A gearmotor raises and lowers a cart's tow pin by 50 mm through a crank and a link, and this is the crank. The motor's shaft is 14 mm thick with a 5 mm key 20 mm long, level, at right angles to the pin's axis, and ends 5 mm short of it. The link is 8 mm thick, centred on the pin's axis, and turns on an 8 mm pivot. The motor's bracket begins 42 mm from the pin's axis. On it, above and below the shaft, sit two inductive switches that reach from 22 to 42 mm; their near sides are 38.5 mm from the shaft's axis, and each must see the crank at one end of the stroke from 1 to 2 mm away. Peak torque is 20 N m. 120 a year.

Half the stroke gives the throw, 25 mm. The rest follows from the crank having three jobs: gripping the shaft, carrying the pivot and showing the switches where it is.

It is milled from a C45 block 32 mm thick, which fills the space from 0.5 mm beside the link to 5.5 mm short of the bracket. It covers the key's whole 20 mm, so that 20 N m presses the key's side with about 70 MPa, and the pivot is held over a long bore against 800 N of link force. The block also covers 14.5 mm of each switch's width.

The hub has a radius of 20 mm, the lobe round the pivot 12 mm. The lobe's tip then passes the switches at 37 mm, a gap of 1.5 mm. The keyway lies opposite the lobe, where 10.7 mm of steel remain over it for an M5 set screw that presses on the key and stops the crank from creeping along the shaft. Both bores are reamed and chamfered.

The part in CadQuery (millimetres):

```python
"""Pin crank.

The origin is on the shaft's axis, in the face toward the motor, 36.5 from the tow pin's axis; z points to the link, and the pivot lies toward -x.
"""

import math
import cadquery as cq

LEAD_IN = 0.5
CRANK_HUB = 20
CRANK_LOBE = 12
KEYS = {14: (5, 9.3), 18: (6, 11.8)}  # DIN 6885, by shaft: width, and from the axis to the keyway's floor
STROKE = 50
PIVOT_D = 8
PIN_CRANK, PIN_SHAFT_D = 32, 14


def polar(r, degrees):
    return r * math.cos(math.radians(degrees)), r * math.sin(math.radians(degrees))


def two_circles(big, small, apart):
    """Two circles on the x axis, the small one at -apart, with their common tangents."""
    lean = 90 + math.degrees(math.asin((big - small) / apart))
    a, b = polar(big, lean), polar(small, lean)
    b = (b[0] - apart, b[1])
    return (
        cq.Workplane("XY")
        .moveTo(a[0], -a[1])
        .threePointArc((big, 0), a)
        .lineTo(*b)
        .threePointArc((-apart - small, 0), (b[0], -b[1]))
        .close()
    )


throw = STROKE / 2
hole = PIVOT_D
shaft = PIN_SHAFT_D
thick = PIN_CRANK

key, keyway = KEYS[shaft]
part = (
    two_circles(CRANK_HUB, CRANK_LOBE, throw)
    .extrude(thick)
    .faces("<Z")
    .workplane(origin=(0, 0, 0))
    .cskHole(shaft, shaft + 2 * LEAD_IN, 90)
    .faces(">Z")
    .workplane(origin=(-throw, 0, thick))
    .cskHole(hole, hole + 2 * LEAD_IN, 90)
)
part = part.cut(cq.Workplane("XY").box(keyway, key, thick, centered=(False, True, False)))
part = part.cut(
    cq.Workplane("YZ", origin=(keyway, 0, thick / 2)).circle(5 / 2).extrude(CRANK_HUB)
)

result = part
```
